Design the lid for an electronics cover on a wheelchair's backrest. It closes the top and carries the helper's emergency stop.

Datum: middle of the cover's top edge, at the backrest's rear face; X backward, Y to the chair's right, Z up.

- The cover is a thin plastic shell, open at the top, 330 mm wide and 130 mm deep.
- The backrest has M4 threads at Z = 17, Y = −140, 0 and 140.
- Stop button: 22 mm thread with a 29 mm ring nut below, at X = 105, Y = −100.
- Two leads, 6 and 5 mm thick, rise through the lid to a door arm at X = 95, Y = 120, and must not chafe.
- A helper may strike the button with 100 N; do not count on the plastic for support.
- Indoors, within reach of hands. One lid a year.

The button sets the strength. Struck with 100 N about 105 mm from the backrest, it bends the lid with 10.5 N m. If only 100 mm of the width helps, 3 mm sheet has a modulus of 150 mm³ and sees 70 MPa. That is well under the yield of 5052-H32, near 190 MPa.

Laser cutting, tumbling and one bend make the whole lid. A flange, 26 mm high, stands up against the backrest and takes three M4 screws through 4.5 mm holes. With the flange upward, the screws stay in reach while the cover is on, and the inside stays free for electronics.

The top is 336 mm wide and 133 mm deep, so it overlaps the cover by 3 mm at the sides and rear. A 22.4 mm hole takes the button, and a 16 mm hole on the arm's side takes a rubber grommet for the leads.

Square corners could scratch or cut a hand: the lid has four free ones, and the rear corners stand 3 mm out past the cover. Tumbling breaks the cut edges but leaves such corners pointed. So the two rear corners and the flange's two upper ones are rounded to 5 mm, which still covers the shell's corners.

The model, in CadQuery:

```python
"""Shroud lid. Its underside lies on z = 0; X runs back from the backrest."""

import cadquery as cq

CLEAR = {3: 3.4, 4: 4.5, 5: 5.5, 6: 6.6, 8: 9, 12: 13}
BUTTON_HOLE_D = 22.4
PANEL_T = 3
SHROUD_X = (-15, 315)
SHROUD_W = 330
SHROUD_DEPTH = 130
LID_FLANGE, LID_SCREWS, LID_BUTTON, LID_PORT, LID_PORT_D = 26, [(332, -140), (332, 0), (332, 140)], (-100, -105), (-95, 120), 16
LID_CORNER_R = 5  # on the four free corners, within reach of hands; tumbling breaks the edges

# The folded section, bent at an inner radius of one thickness
part = (
    cq.Workplane("XZ")
    .moveTo(0, LID_FLANGE)
    .lineTo(0, 2 * PANEL_T)
    .tangentArcPoint((2 * PANEL_T, 0), relative=False)
    .lineTo(SHROUD_DEPTH + 3, 0)
    .lineTo(SHROUD_DEPTH + 3, PANEL_T)
    .lineTo(2 * PANEL_T, PANEL_T)
    .tangentArcPoint((PANEL_T, 2 * PANEL_T), relative=False)
    .lineTo(PANEL_T, LID_FLANGE)
    .close()
    .extrude(SHROUD_W / 2 + 3, both=True)
)

# Button and port holes through the lid
button = cq.Workplane("XY").center(-LID_BUTTON[1], LID_BUTTON[0]).circle(BUTTON_HOLE_D / 2).extrude(PANEL_T)
port = cq.Workplane("XY").center(-LID_PORT[0], LID_PORT[1]).circle(LID_PORT_D / 2).extrude(PANEL_T)

# Screw holes through the flange
screws = (
    cq.Workplane("YZ")
    .pushPoints([(y, x - SHROUD_X[1]) for x, y in LID_SCREWS])
    .circle(CLEAR[4] / 2)
    .extrude(PANEL_T)
)
part = part.cut(button).cut(port).cut(screws)

part = part.edges("(|Z and >X) or (|X and >Z)").fillet(LID_CORNER_R)

result = part
```
